In a serving robot, each of two 3.8 kg batteries is held down by a flat steel strap, and something soft must fill the gap so that the case neither rattles nor cracks. The case is 151 × 98 mm and 95 mm high, though some makes are up to 2 mm taller; the strap is 30 mm wide, crosses the middle of the case along its 98 mm side, and has its underside 100 mm above the surface that the battery stands on. Twenty are needed a year, for dry indoor use.

The gap is 5 mm with a nominal case and 3 mm with the tallest. A hard packer could fit only one of them, so I use foam, 7 mm thick. It is squeezed by 2 mm on the nominal case and by 4 mm on the tallest, and presses in both.

It is as wide as the strap, 30 mm, so all of it is backed by steel. At 88 mm long it stops 5 mm short of each edge of the case: the pressure stays on the lid and off its rims. That leaves about 26 cm² to spread the load.

A flat outline like this is laser-cut from sheet without a tool. The corners have a 3 mm radius, so that they don't catch and peel when the battery is changed. The pad is glued to the strap and comes away with it.

The model, in build123d:

```python
"""Battery pad."""

from build123d import *

BATTERY = (151, 98, 95)
CLAMP_W = 30
PAD_T = 7
LOW = (Align.CENTER, Align.CENTER, Align.MIN)


def rounded(size, radius):
    with BuildSketch() as outline:
        RectangleRounded(*size, radius)
    return outline.sketch


outline = rounded((CLAMP_W, BATTERY[1] - 10), 3)
thickness = PAD_T
holes = ()

with BuildPart() as part:
    extrude(outline, thickness, dir=(0, 0, 1))
    for diameter, places in holes:
        with Locations(*places):
            Cylinder(diameter / 2, thickness, align=LOW, mode=Mode.SUBTRACT)

result = part.part
```
